- Right side plate of a drone's winch, which lifts 80 kg. It carries one end of the drum and the whole gearbox.
- Datum: the drum's axis; y to the rear, z up. The plate's inner face is 40 mm from the winch's middle.
- Drum bearing 6903 (17 × 30 × 7 mm) at the datum, put in from inside.
- Gearbox outside: a 25.8 mm spigot, 2 mm long, and four M5 screws on a 33 mm radius at 45°.
- Two hanger rods with 16 mm seats at (-135, 50) and (52, -55). They carry the winch.
- A 12 mm bush for the rope guide's screw at (-106.3, 18). Rods with M6 end threads at (-69, 46) and (-114, -55). The first carries the rope's sheave, which slides along it.
- Loads: up to 1.2 kN on the bearing, 1.1 kN from the sheave's rod with 80 kg at rest, 100 N m peak from the gearbox.
- Room: y from -152 to 68, z from -72 to 65.
- Leads: the rope cutter's, 3 mm thick, goes through the plate at about (-65, -43). Those of the winch's motor and its encoder cross the room's upper rear corner, at y from 49 to 65 and z from 30 to 49.
- 2,000 a year.

Six axes have to stay parallel between two plates, so this is a flat plate with its seats machined in one setting: 6061-T6, cut and milled from 9.53 mm stock.

The bearing sets the thickness. It needs 7 mm of seat, and the 2.5 mm left over form a lip that stops its outer ring. The gearbox's spigot enters the lip's 26 mm bore with 0.1 mm of play all round, which places it only roughly. The drum's shaft, which fits the gearbox's hollow output, brings both on one axis before the screws are tightened.

The gearbox screws have threads right through the plate. 100 N m on four screws at 33 mm are 758 N each, across the screws. Friction under the gearbox carries that: at 0.15 it takes 5.1 kN of clamp per screw. An M5 of class 8.8 gives about 7 kN, which nearly two diameters of thread bear easily. The hanger rods' seats are reamed to 16 mm and the guide's bush to 12; the rod at (-114, -55) has a plain 6.6 mm hole.

That is too loose for the sheave's rod. The rope turns by up to 128° on the sheave and pulls it with 2 × 785 N × sin 64° = 1.4 kN; at the end of the guide's stroke 81% of that, 1.1 kN, come on this plate. The rod's M6 screw holds about 10 kN × 0.15 = 1.5 kN by friction, so a jerk to 1.4 times the load can shift the rod by the 0.3 mm of play in a 6.6 mm hole, out of line with the guide's screw. So this hole is 6.1 mm, which leaves 0.05 mm. A countersink to 7 mm on the outer face clears the fillet under the screw's head, which would otherwise ride on the hole's edge. The left plate's designer is asked for the same hole and countersink at the rod's other end.

The outline follows these points with rounded corners. Two windows take out metal between them, where little force runs; the lower one also lets the rope cutter's lead through.

The part in OpenSCAD (millimetres):

```openscad
// Right cheek. x runs forward, y up, and z inward from the outer face. The origin is the winch's middle, so the drum's axis is at x = -42; the (y, z) points below are the brief's with 42 added to y.

$fn = 96;
eps = 0.01;

RING_GRIP = 0.02;  // a bearing's seat in aluminium is N7
M6_CLEAR = 6.6;
M5_THREAD = 5;

DRUM_Y = 42;
CHEEK_T = 9.53;
WINCH_BEARING = [17, 30, 7];
SHEAVE_AT = [-27, 46];
// close round the M6 screw, so that a jerk can't shift the sheave's rod; the countersink clears the fillet under the head
SHEAVE_HOLE = 6.1;
SHEAVE_SINK = 7;
GUIDE_SCREW = [-64.3, 18];
HANGERS = [[-93, 50], [94, -55]];
TIE_ROD = [-72, -55];
HANGER_D = 16;

GEARBOX_SCREWS = [for (a = [45, 135, 225, 315]) [DRUM_Y + 33 * cos(a), 33 * sin(a)]];
CHEEK_POINTS = [[-106, 44], [-102, 63], [-16, 60], [60, 44], [84, 16], [107, -50], [102, -68], [-80, -67], [-88, -40]];
CHEEK_WINDOWS = [
    [[-58, -44], [-2, -54], [-2, -20], [-44, -2], [-74, -10]],
    [[-42, 16], [-2, -4], [6, 44], [-12, 32]]
];
BEARING_LIP = 26;
GUIDE_BUSH = 12;

seat = (WINCH_BEARING[1] - RING_GRIP) / 2;
floor_z = CHEEK_T - WINCH_BEARING[2];

// A polygon, its corners rounded, inner ones too.
module outline(points, radius) {
    offset(r = radius) offset(delta = -radius)
        offset(r = -radius) offset(delta = radius)
            polygon(points);
}

module cheek_blank() {
    linear_extrude(CHEEK_T)
        difference() {
            outline(CHEEK_POINTS, 9);
            for (points = CHEEK_WINDOWS) outline(points, 7);
        }
}

module through(at, d) {
    translate([at[0], at[1], -eps])
        cylinder(h = CHEEK_T + 2 * eps, d = d);
}

module bearing_seat() {
    through([DRUM_Y, 0], BEARING_LIP);
    translate([DRUM_Y, 0, floor_z])
        cylinder(h = WINCH_BEARING[2] + eps, r = seat);
}

module cheek_holes() {
    for (at = HANGERS) through(at, HANGER_D);
    through(GUIDE_SCREW, GUIDE_BUSH);
    through(SHEAVE_AT, SHEAVE_HOLE);
    through(TIE_ROD, M6_CLEAR);
    for (at = GEARBOX_SCREWS) through(at, M5_THREAD);
}

module sheave_sink() {
    translate([SHEAVE_AT[0], SHEAVE_AT[1], -eps])
        cylinder(h = SHEAVE_SINK / 2 + eps, r1 = SHEAVE_SINK / 2 + eps, r2 = 0);
}

// The (y, z) points run backward along x.
mirror([1, 0, 0])
    difference() {
        cheek_blank();
        bearing_seat();
        cheek_holes();
        sheave_sink();
    }
```
